Please draw the upper sleeve of a robot's telescoping spring balancer. It guides the lower tube and carries a cable bracket. The spring's own force passes through the end cap, not through your part.

Measure down from its upper end:
- End cap: spigot 75.7 mm across and 4 mm long, welded in.
- Sliding ring of the lower tube: 75.4 mm across. Its top travels from 196 mm (open) to 6 mm (closed).
- Lower tube: 72 mm outside. When closed, the weld round its foot comes up to 276 mm, and your part must end before that.
- Cable bracket: welded to the outside from 207 to 213 mm, cut to an 82 mm circle.

A plastic bush goes into the open mouth: 76.9 mm outside, 45 mm long, with a snap barb of 78 mm diameter lying 6.2 to 8.8 mm inside the mouth. It must not come out in use. Coolant mist outside. 300 pieces yearly.

A guide with little load needs only a straight, smooth bore, so I use drawn steel tube, 82 x 3 mm. Its 76 mm bore takes both the cap and the sliding ring as drawn, but the order must ask for a bore of at least 75.8 mm: the usual tolerance for this size, about 0.4 mm either way, could leave 75.6 mm, and the cap's spigot has 75.7 mm. Mild steel suits the two welds, and the tube is painted after them.

The length is 270 mm. When closed, that leaves 6 mm to the weld at the lower tube's foot. When open, the bush's mouth and the ring's top are 74 mm apart, and this span keeps the two tubes in line.

The mouth is bored to 77 mm H7 over 45 mm for the bush. A groove of 78.2 mm, from 6 to 10 mm inside the mouth, catches the barb. The wall is 2.5 mm at the seat and 1.9 mm at the groove, so a thinner tube would leave little there.

The bracket's weld starts 57 mm above the mouth, 12 mm beyond the bush's seat.

CAD program (build123d, mm):

```python
"""Outer tube. Its upper end is Z = 0 and Z points down toward the open mouth, at Z = 270, so it stands upside down here."""

from typing import NamedTuple
from build123d import *

OUTER_D = 82
OUTER_WALL = 3
OUTER_L = 270
BUSH_L = 45
X, Y, Z = Vector(1, 0, 0), Vector(0, 1, 0), Vector(0, 0, 1)
UP = (Align.CENTER, Align.CENTER, Align.MIN)


def across(way):
    """The two axes that lie across a way, in the order X, Y, Z."""
    return [a for a in (X, Y, Z) if abs(a.dot(way)) < 0.5]


def spun(profile, at=(0, 0, 0), way=Z):
    """A solid of revolution from (radius, height) corners."""
    with BuildPart() as solid:
        with BuildSketch(Plane(origin=at, x_dir=across(way)[0], z_dir=across(way)[0].cross(way))):
            Polygon(*profile, align=None)
        revolve(axis=Axis(at, way))
    return solid.part


class Recess(NamedTuple):
    """A round pocket or bore below at. lead: the chamfer at its mouth; fit: it is a seat, H7; cove: the radius round its floor."""
    at: Vector
    way: Vector
    d: float
    depth: float
    lead: float = 0
    fit: bool = False
    cove: float = 0

    def cut(self):
        r = self.d / 2
        mouth = [(r, -self.lead), (r + self.lead, 0)] if self.lead else [(r, 0)]
        room = spun([(0, -self.depth), (r, -self.depth), *mouth, (0, 0)], self.at, self.way)
        if self.cove:
            room = room.fillet(self.cove, room.faces().sort_by(Axis(self.at, self.way))[0].edges())
        add(room, mode=Mode.SUBTRACT)


def round_tube(d, wall, length):
    with BuildPart() as tube:
        with BuildSketch():
            Circle(d / 2)
            Circle(d / 2 - wall, mode=Mode.SUBTRACT)
        extrude(amount=length)
    return tube.part


BUSH_SEAT = Recess(Vector(0, 0, OUTER_L), Z, OUTER_D - 2 * OUTER_WALL + 1, BUSH_L, 0.5, True)
BUSH_BARB, BUSH_GROOVE = 0.5, (6, 10)  # the barb's height over the seat, and its groove from the tube's mouth
d = OUTER_D
wall = OUTER_WALL
seat = BUSH_SEAT

with BuildPart() as tube:
    add(round_tube(d, wall, seat.at.Z))
    seat.cut()
    with Locations(seat.at - Z * BUSH_GROOVE[1]):
        Cylinder(seat.d / 2 + BUSH_BARB + 0.1, BUSH_GROOVE[1] - BUSH_GROOVE[0], align=UP, mode=Mode.SUBTRACT)

result = tube.part
```
